This part carries three diaphragm pumps (180 g each) and three solenoid valves (70 g each) inside a filtration unit, so that they can be hosed up and tested on the bench, then fitted as one module.

Positions are x from the unit's middle and z from the bench, in mm.
- Six rubber mounts with M4 threads, 15 mm across, stand on the rear wall at x = -149, -15 and 119, each at z = 58 and 86.
- Pumps have M3 threads, 8 mm deep, at (9, 56) and (-9, 72) from x = -182, -48 and 86.
- Valves have M3 threads, 8 mm deep, at (15, 55) and (25, 67) from x = -134, 0 and 134.

The left wall is at x = -203, a circuit board with tall components at x = 193, and a ledge below at z = 45.5. Wires from all six devices run along the top and must be held. The air may be damp. 1,000 a year.

All the fixing points face one plane, so a flat plate does the job without a bend. It is 365 x 46 mm, laser cut from 2 mm DC01, and zinc plated against damp.

It runs from x = -197 to 168. That leaves 6 mm to the left wall and 25 mm to the board, for the board's components. The lower edge at z = 49 clears the ledge by 3.5 mm, so the plate can move on its rubber mounts.

Six 4.5 mm holes take the M4 screws and twelve 3.4 mm holes the M3 screws. Through 2 mm of plate, an M3 x 8 screw reaches 6 mm into the 8 mm threads and does not bottom. The devices weigh 750 g together, about 7 N over six mounts.

Six slots of 6 x 3 mm along the top edge take cable ties, so the wires stay with the module when it is lifted out.

The model, in build123d:

```python
"""Pump bracket, drawn lying flat: x is the unit's x, y is the height z from the bench, and the pumps and valves go on the upper face."""

from build123d import *

PLATE = 2
PITCH = 134
STATIONS = LEFT, MIDDLE, RIGHT = -PITCH, 0, PITCH
M3_CLEAR = 3.4
M4_CLEAR = 4.5
HOSE_R = 30
LINE_Z = 30
MOUNTS = [(x - 15, z) for x in STATIONS for z in (58, 86)]
BRACKET_X = (-197, 168)
BRACKET_Z = (49, 95)
PORT_X = 8
PORT_Y = -32
PUMP_X = -48
PUMP_Z = LINE_Z - PORT_Y
PUMPS = [x + PUMP_X for x in STATIONS]
VALVE_OUT = PUMP_X + PORT_X + 2 * HOSE_R
PUMP_HOLES = [(-9, -6), (9, 10)]
VALVE_HOLES = [(VALVE_OUT - 5, 25), (VALVE_OUT + 5, 37)]
MODULE_SCREWS = [(x - u, PUMP_Z + v) for x in PUMPS for u, v in PUMP_HOLES] + [(x + u, LINE_Z + v) for x in STATIONS for u, v in VALVE_HOLES]
TIE_SLOTS = [x + u for x in STATIONS for u in (-28, 26)]

(left, right), (low, high) = BRACKET_X, BRACKET_Z
with BuildPart() as p:
    with BuildSketch():
        with Locations(((left + right) / 2, (low + high) / 2)):
            RectangleRounded(right - left, high - low, 3)
        for places, d in ((MOUNTS, M4_CLEAR), (MODULE_SCREWS, M3_CLEAR)):
            with Locations(*places):
                Circle(d / 2, mode=Mode.SUBTRACT)
        with Locations(*[(x, high - 6) for x in TIE_SLOTS]):
            SlotOverall(6, 3, mode=Mode.SUBTRACT)
    extrude(amount=PLATE)

result = p.part
```
